Behind the door of a rack computer we need a fixed wall that carries the controls and frames the drive bays. Measure x from the chassis centre, y back from the rack rails, z up from the underside. The floor is at z = 2.4 and the right wall's inner face at x = 210.5; the front frame's flanges end at y = 19.5 and the bay blanks begin at y = 24. The large bays fill x 104.6 to 192, z 12.6 to 162, and the small one x 77.4 to 104.6 from z = 57.4 up.

It takes two USB sockets (opening 16 x 15, M3 screws 26 apart), two 9-pin serial ports, M7 push buttons and a rocker switch (13 x 19.2). The drive cage's front left corner rests on it at z = 160.8, with an M3 screw at x = 40.5, y = 41.5, and lifts with about 150 N in a 10 G shock. 3,000 a year.

Only 4.5 mm is free between the frame's flanges and the blanks, so this is a single sheet, 1.2 mm galvanised steel with its front at y = 22. It is punched, then bent three times: a 14 mm foot on the floor, a 14 mm flange on the right wall, both for spot welds, and a lug at the top for the cage.

One stepped opening serves all three bays. The controls stand in columns at x = 0, 26 and 55, left of the bays, with the sockets low and the buttons at z = 130. One button hole is spare.

The lug is 18.5 mm wide and has a tapped collar, so nobody has to hold a nut. It is the weak spot. Its screw sits 18.3 mm behind the sheet; clamped at both ends, 150 N gives about 1.4 N m, or 310 MPa in the bend. That is at or past this steel's yield, so the first samples need a shock test here.

The model, in FreeCAD:

```python
"""Inner front."""

import math

import FreeCAD as App
import Part
from FreeCAD import Vector

T = 1.2
BEND = 2 * T  # outside radius; the inside radius is one thickness
COLLAR = 1  # height of a drawn, tapped collar; with the sheet it strips only after its screw has yielded
CLEAR = {3: 3.4}
WALL = 211.7
BOTTOM = T
INSIDE, FLOOR = WALL - T, BOTTOM + T
CAGE_X = (104.6, 193)
CAGE_TOP = 162
CAGE_BOTTOM = 12.6
SMALL_X = 77.4
SMALL_BOTTOM = 57.4
LUG_X = 29
LUG_REAR = 52
INNER_Y = 22
DISK_X = (47.5, 109.4)
CONTROL_XS, USB_Z, USB_SCREW_PITCH, SERIAL_Z, RESET_Z, POWER_Z = (0, 26, 55), 36, 26, 88, 130, 40

LUG_SCREW = (40.5, 41.5)
USB_SCREWS = [(x, USB_Z + side * USB_SCREW_PITCH / 2) for x in CONTROL_XS[:2] for side in (-1, 1)]


def sheet(points):
    """An outline (x, z) on the outer face of the front, extruded through the metal."""
    corners = [Vector(x, INNER_Y, z) for x, z in points]
    return Part.Face(Part.makePolygon(corners + corners[:1])).extrude(Vector(0, T, 0))


def rectangle(x, z, width, height):
    """A rectangular cut-out through the front, centred on (x, z)."""
    return Part.makeBox(width, T, height, Vector(x - width / 2, INNER_Y, z - height / 2))


def hole(x, z, radius):
    """A round cut-out through the front."""
    return Part.makeCylinder(radius, T, Vector(x, INNER_Y, z), Vector(0, 1, 0))


def fold(start, corner, end, length):
    """A folded strip. The path follows its outer face through the sharp corner; the metal lies to its left."""
    a, b = (start - corner).normalize(), (end - corner).normalize()
    inner = corner + (a + b) * T
    p = [
        start,
        corner + a * BEND,
        corner + b * BEND,
        end,
        end + a * T,
        inner + b * T,
        inner + a * T,
        start + b * T,
    ]
    center = corner + (a + b) * BEND
    outward = (a + b) * (-1 / math.sqrt(2))
    edges = [
        Part.LineSegment(p[0], p[1]),
        Part.Arc(p[1], center + outward * BEND, p[2]),
        Part.LineSegment(p[2], p[3]),
        Part.LineSegment(p[3], p[4]),
        Part.LineSegment(p[4], p[5]),
        Part.Arc(p[5], center + outward * (BEND - T), p[6]),
        Part.LineSegment(p[6], p[7]),
        Part.LineSegment(p[7], p[0]),
    ]
    return Part.Face(Part.Wire([edge.toShape() for edge in edges])).extrude(length)


def serial_port(x):
    """Cut-out for a 9-pin D-sub socket (IEC 60807, shell E)."""
    width, height = 20, 11.4
    wide = width / 2
    narrow = wide - height / math.tan(math.radians(80))
    shell = sheet([
        (x + height / 2, SERIAL_Z - wide),
        (x + height / 2, SERIAL_Z + wide),
        (x - height / 2, SERIAL_Z + narrow),
        (x - height / 2, SERIAL_Z - narrow),
    ])
    return [shell, hole(x, SERIAL_Z - 12.5, 1.6), hole(x, SERIAL_Z + 12.5, 1.6)]


left, top = -33, 167
tab_top = CAGE_TOP - T
front = sheet([
    (left, FLOOR + BEND),
    (INSIDE - BEND, FLOOR + BEND),
    (INSIDE - BEND, top),
    (62, top),
    (62, tab_top - BEND),
    (left, tab_top - BEND),
])
bottom_fold = fold(
    Vector(left, INNER_Y, 20),
    Vector(left, INNER_Y, FLOOR),
    Vector(left, INNER_Y + 14, FLOOR),
    Vector(INSIDE - BEND - left, 0, 0),
)
side_fold = fold(
    Vector(195, INNER_Y, FLOOR + BEND),
    Vector(INSIDE, INNER_Y, FLOOR + BEND),
    Vector(INSIDE, INNER_Y + 14, FLOOR + BEND),
    Vector(0, 0, 148 - FLOOR - BEND),
)
lug_fold = fold(
    Vector(LUG_X, LUG_REAR, tab_top),
    Vector(LUG_X, INNER_Y, tab_top),
    Vector(LUG_X, INNER_Y, 140),
    Vector(DISK_X[0] - LUG_X, 0, 0),
)
for strip in (bottom_fold, side_fold, lug_fold):
    front = front.fuse(strip).removeSplitter()

bay_left, bay_right, bay_top = SMALL_X + 1, CAGE_X[1] - 1, CAGE_TOP - 0.5
openings = [
    sheet([
        (CAGE_X[0], CAGE_BOTTOM),
        (bay_right, CAGE_BOTTOM),
        (bay_right, bay_top),
        (bay_left, bay_top),
        (bay_left, SMALL_BOTTOM),
        (CAGE_X[0], SMALL_BOTTOM),
    ])
]
openings += [rectangle(x, USB_Z, 16, 15) for x in CONTROL_XS[:2]]
for x in CONTROL_XS[:2]:
    openings += serial_port(x)
openings += [hole(x, RESET_Z, 3.65) for x in CONTROL_XS]
openings.append(rectangle(CONTROL_XS[2], POWER_Z, 13, 19.2))
openings += [hole(x, z, CLEAR[3] / 2) for x, z in USB_SCREWS]
for opening in openings:
    front = front.cut(opening)

# Tapped collar, drawn away from the screw's head
collar_end = Vector(*LUG_SCREW, tab_top - T - COLLAR)
front = front.fuse(Part.makeCylinder((3 + T) / 2, T + COLLAR, collar_end))
front = front.cut(Part.makeCylinder(3 / 2, T + 2 * COLLAR, collar_end))

result = front.removeSplitter()
Part.show(result)
```
